Two thin bearings, 78 mm outside, sit in a motor housing in vacuum, and this piece has to hold their outer rings against a shoulder at the far end. From the exposed bearing face outward, a sleeve's floor 6.5 mm thick covers the housing, with a 78.2 mm hole in line with the bearings and six 3.4 mm holes on an 89 mm circle leading to M3 threads in the housing; a spinning rotor begins 11.6 mm from the bearing face, the sleeve's wall is 109.6 mm across inside, and a shaft shoulder of 65.5 mm turns in the middle. The arm's tilt puts up to 23 N m on the bearings, and 600 pieces a year are needed.

The clamping force must go to the bearings and not into the sleeve's floor. The ring therefore has a nose that reaches through that floor and a flange that stays 0.8 mm clear of it when the nose touches.

The nose is 77.9 mm outside, 0.15 mm free all round, and 73 mm inside, so it presses only the outer ring and passes the turning shoulder by 3.75 mm. The flange is 98 mm across and 3 mm thick. Six M3 countersunk screws keep their heads flush, because the rotor runs just 1.3 mm away.

If the ring alone resisted the tilt, the most loaded screw would take 2 × 23 / (6 × 0.0445) = 170 N, which is light for M3. Turned 6061 is enough; nose and bore are cut in one chucking so that the clamping face runs true.

CAD program (FreeCAD, mm):

```python
"""Bearing clamp ring. Its nose reaches through the sleeve's floor and clamps the outer rings; its flange stands clear of that floor.

The exposed bearing face lies at z = 46, and outward from it is down."""

import math
import FreeCAD as App
import Part
from FreeCAD import Vector

CLEARANCE = {2.5: 2.9, 3: 3.4, 4: 4.5, 5: 5.5, 6: 6.6}
SUNK_HEAD = 2.24  # ISO 10642: head over thread diameter
LEAD_IN = 0.4
SHAFT_CLAMP_GAP = 0.8
SLEEVE_FLOOR = 6.5
SLEEVE_PCD = 89
CLAMP_RING_D, CLAMP_RING_T, CLAMP_RING_PLAY = 98, 3, 0.1
SHAFT_BEARING = (60, 78, 10)
BEARING_Z = 46
OUTER_SHOULDER_D = 73


def polar(r, angle):
    return r * math.cos(math.radians(angle)), r * math.sin(math.radians(angle))


def circle_of(d, count, start=0):
    return [polar(d / 2, start + 360 * k / count) for k in range(count)]


def below(z, points):
    """Places on a face that looks down."""
    return [Vector(x, y, z) for x, y in points]


def bore(shape, places, d, depth, lead_in=0):
    shape = shape.cut([Part.makeCylinder(d / 2, depth, p) for p in places])
    if lead_in:
        shape = shape.cut([Part.makeCone(d / 2 + lead_in, d / 2, lead_in, p) for p in places])
    return shape


def countersink(shape, places, m, depth):
    return bore(shape, places, CLEARANCE[m], depth, lead_in=(SUNK_HEAD * m - CLEARANCE[m]) / 2)


def half_section(start, outside, inside=(), edge=LEAD_IN):
    """Half of a turned piece. outside and inside list (diameter, up to z) from start upward; outer corners are chamfered."""
    def side(steps):
        levels = [start, *(z for _, z in steps)]
        return [Vector(d / 2, 0, z) for (d, _), low, high in zip(steps, levels, levels[1:]) for z in (low, high)]

    corners, points = side(outside) + side(inside or [(0, outside[-1][1])])[::-1], []
    for a, b, c in zip(corners[-1:] + corners, corners, corners[1:] + corners[:1]):
        if edge and b.x > 0 and (b - a).cross(c - b).y < 0 and min((b - a).Length, (c - b).Length) > 2.4 * edge:
            points += [b + (a - b).normalize() * edge, b + (c - b).normalize() * edge]
        else:
            points.append(b)
    return Part.Face(Part.makePolygon(points + points[:1]))


CLAMP_RING_SCREWS = circle_of(SLEEVE_PCD, 6, 30)
CLAMP_RING_Z = BEARING_Z - SLEEVE_FLOOR - SHAFT_CLAMP_GAP - CLAMP_RING_T

section = half_section(CLAMP_RING_Z, [(CLAMP_RING_D, CLAMP_RING_Z + CLAMP_RING_T), (SHAFT_BEARING[1] - CLAMP_RING_PLAY, BEARING_Z)], [(OUTER_SHOULDER_D, BEARING_Z)], edge=0.3)
ring = section.revolve(Vector(0, 0, 0), Vector(0, 0, 1), 360)
ring = countersink(ring, below(CLAMP_RING_Z, CLAMP_RING_SCREWS), 3, CLAMP_RING_T)

result = ring
Part.show(result)
```
